This cover closes the top of a sweeping robot's base, under an open gap in which a laser scanner turns. Datum: centre of the steel deck's top face; x to the left, y to the rear.

- Deck: 332 mm across, 3 mm thick; may be tapped.
- Surrounding covers: a round opening, 346 mm across, its edge 8 mm above the deck.
- Posts: four, 20 mm across, at x ±115, y −34 and 85.
- Scanner: 65 mm across at y −62; its turning head starts 17 mm up.
- Posts and scanner are in place first; the cover comes down over them.
- Load: a wiping hand. Dust, dry.
- 1,500 a year.

Everything that passes through the cover is round and upright, so a shallow ABS dish that draws straight up and down does the job in a two-plate mould.

It is 340 mm across, which leaves a 3 mm seam to the opening, and its top lies 6 mm above the deck, 2 mm below the opening's edge. The rim reaches down past the deck's edge and hides it. The holes are 1.6 mm wider than posts and scanner, so the cover drops over them without touching.

The disc is 2.4 mm thick. Four wells at x ±60, y ±125 stand on the deck and take M3 screws, whose heads end about 1 mm below the surface and stay out of the cloth's way. Between the wells the underside is 3 mm above the deck, so a heavy hand presses it on to steel before it bends far.

The model, in OpenSCAD:

```openscad
// Top cover. Its origin is on the floor under the robot's middle, 191 mm below the centre of the deck's top face.

$fn = 96;

WALL = 3;  // from the top of the rim down to the underside of the disc
THIN = 2.5;  // floor of the wells
DRAFT = 1;
COVE = 1.2;  // inside corners under the disc
RIB_COVE = 0.6;  // the edges of the wells' floors
TOP_R = 170;
TOP_Z = 197;
TOP_STEP_R = 160;
TOP_SCREWS = [[-60, -125], [60, -125], [-60, 125], [60, 125]];
POST_D = 20;
POSTS = [for (y = [-34, 85], x = [-115, 115]) [x, y]];
LIDAR_Y = -62;
LIDAR_D = 65;
CLEAR = 3.4;  // clearance hole of an M3 screw
PLATE = 3;
DECK_Z = 188;
DECK_TOP = DECK_Z + PLATE;
ARC_STEPS = 12;
eps = 1;

function xy(p) = [p[0], p[1]];
function unit(v) = v / norm(v);

// The points of an arc that rounds the corner p between its neighbours.
function corner(before, p, after, radius) =
    let (
        u = unit(before - p),
        v = unit(after - p),
        half = acos(u * v) / 2,
        reach = radius / tan(half),
        start = p + u * reach,
        end = p + v * reach,
        centre = p + unit(u + v) * radius / sin(half),
        from = atan2(start[1] - centre[1], start[0] - centre[0]),
        sweep = sign(u[1] * v[0] - u[0] * v[1]) * (180 - 2 * half)
    )
    [
        start,
        for (i = [1 : ARC_STEPS - 1])
            let (a = from + sweep * i / ARC_STEPS)
            centre + radius * [cos(a), sin(a)],
        end
    ];

// A closed outline; a third number at a corner is its radius.
function outline(points) =
    let (n = len(points))
    [
        for (i = [0 : n - 1])
            let (p = points[i])
            each len(p) > 2
                ? corner(xy(points[(i + n - 1) % n]), xy(p), xy(points[(i + 1) % n]), p[2])
                : [p]
    ];

// The solid that an outline in radius and height sweeps about the upright axis.
module turned(points) {
    rotate_extrude() polygon(outline(points));
}

module disc() {
    turned([
        [0, TOP_Z - 0.6],
        [TOP_STEP_R - 0.6, TOP_Z - 0.6],
        [TOP_STEP_R, TOP_Z],
        [TOP_R - 0.2, TOP_Z, 1.5],
        [TOP_R, DECK_Z],
        [TOP_R - 1.8, DECK_Z],
        [TOP_R - 2.2, TOP_Z - 2.2, COVE],
        [TOP_STEP_R + 3, TOP_Z - 2.2],
        [TOP_STEP_R, TOP_Z - WALL],
        [0, TOP_Z - WALL]
    ], $fn = 360);
}

// The outside of a well, with a cove where it meets the disc.
module boss(d) {
    under = TOP_Z - WALL;
    r = d / 2 + (under - DECK_TOP) * tan(DRAFT);
    turned([
        [0, DECK_TOP],
        [d / 2, DECK_TOP, RIB_COVE],
        [r, under, COVE],
        [r + 2 * COVE, under],
        [r + 2 * COVE, TOP_Z - 2],
        [0, TOP_Z - 2]
    ]);
}

// A well for a screw head, from its floor upward.
module cup(top, bottom, d) {
    turned([
        [0, bottom],
        [d / 2, bottom, RIB_COVE],
        [d / 2 + (top - bottom) * tan(DRAFT), top],
        [0, top]
    ]);
}

module hole(r) {
    translate([0, 0, DECK_Z - eps])
        cylinder(r = r, h = TOP_Z - DECK_Z + 2 * eps);
}

module top_cover() {
    difference() {
        union() {
            disc();
            for (p = TOP_SCREWS)
                translate(p) boss(12.5);
        }
        for (p = TOP_SCREWS)
            translate(p) {
                cup(TOP_Z + 1, DECK_TOP + THIN, 8.5);
                hole((CLEAR + 0.5) / 2);
            }
        for (p = POSTS)
            translate(p) hole(POST_D / 2 + 0.8);
        translate([0, LIDAR_Y]) hole(LIDAR_D / 2 + 0.8);
    }
}

top_cover();
```
